A gearmotor in the middle of a brush head turns a belt pulley at the head's end through this shaft, at 300 rpm with 4.3 N m rated and 9 N m peak. Measured from the gearmotor's face, its hollow output (12 mm bore, 4 mm key) reaches 80 mm inward; outward come a guard tube of 29.9 mm bore, a 12 x 28 x 8 bearing from 493 to 501 mm, and a pulley with a 12 mm bore and 4 mm key from 511 to 542 mm, whose belt pulls sideways with 400 N at 521 mm; a cover stands at 569 mm. The air is damp, no axial force acts, and 450 are needed a year.

The long middle holds no other part, so it stays as drawn: 12.7 mm bar in 303 stainless, which resists the damp. Only the ends are turned, to 11.98 mm for gearmotor and pulley. That saves machining nearly half a metre of slender shaft.

The whole length is 607 mm, with 64 mm inside the gearmotor. The bearing seat is 12.01 mm over 9 mm, for a press fit. With no thrust to take, that pressed ring is enough to hold the shaft lengthways, and no shoulder nut or clip is needed. The 11.98 mm end for the gearmotor is turned 65 mm long, which leaves 1 mm free at the gearmotor's face. Turned only 64 mm long, it would leave a 12.7 mm middle of 493 mm, which fills the whole space between the gearmotor's hollow output and the bearing, with no end play: a head that comes out a few tenths of a millimetre short would jam the shaft between them.

The belt acts 24 mm beyond the middle of the bearing. 400 N × 24 mm = 9.6 N m, or 57 MPa in a 12 mm section. Peak torque adds 27 MPa of shear.

Between gearmotor and bearing the free span is about 497 mm. Its first bending frequency is near 100 Hz, against 5 turns a second, so it needs no middle bearing.

Two keyways, 4 by 20 and 2.5 deep, take the torque in and out.

CAD program (CadQuery, mm):

```python
"""Cross shaft. z = 0 is its inner end; the gearmotor's face lies at z = 64, and the pulley's end is up."""

import cadquery as cq

T_FRAME = 3.04
HEAD_Y = 620
SHAFT_D = 12
SHAFT_BAR = 12.7
SHAFT_Y = (55, 662)
PULLEY_Y = 630
BOX_Y = 122


def keyway(d, z, key):
    """A DIN 6885 seat in a shaft, on its +x side; key is (width, length, depth)."""
    width, length, depth = key
    return (
        cq.Workplane("YZ", origin=(d / 2 - depth, 0, z))
        .slot2D(length, width, 90)
        .extrude(depth + 1)
    )


KEY_4 = (4, 20, 2.5)
PULLEY_KEY_Y = PULLEY_Y + 16
MOTOR_Y, MOTOR_KEY_Y, UPPER_SEAT_Y = BOX_Y - T_FRAME, 80, HEAD_Y - 8
SHAFT_PLAY = 1  # free between the gearmotor's face and the thick middle, so that a short head doesn't jam the shaft


def make_cross_shaft():
    """It carries no thrust, and is located by the pressed ring of its bearing"""
    edge = 0.3
    r_end, r_bar, r_seat = (SHAFT_D - 0.02) / 2, SHAFT_BAR / 2, (SHAFT_D + 0.01) / 2
    length = SHAFT_Y[1] - SHAFT_Y[0]
    z_bar = MOTOR_Y + SHAFT_PLAY - SHAFT_Y[0]
    z_seat = UPPER_SEAT_Y - SHAFT_Y[0]
    part = (
        cq.Workplane("XZ")
        .polyline([
            (0, 0),
            (r_end - edge, 0),
            (r_end, edge),
            (r_end, z_bar),
            (r_bar, z_bar),
            (r_bar, z_seat),
            (r_seat, z_seat),
            (r_seat, z_seat + 8),  # a bearing's seat rises from the shaft by a ramp
            (r_end, z_seat + 9),
            (r_end, length - edge),
            (r_end - edge, length),
            (0, length),
        ])
        .close()
        .revolve(360, (0, 0, 0), (0, 1, 0))
    )
    for y in (MOTOR_KEY_Y, PULLEY_KEY_Y):
        part = part.cut(keyway(SHAFT_D, y - SHAFT_Y[0], KEY_4))
    return part


result = make_cross_shaft()
```
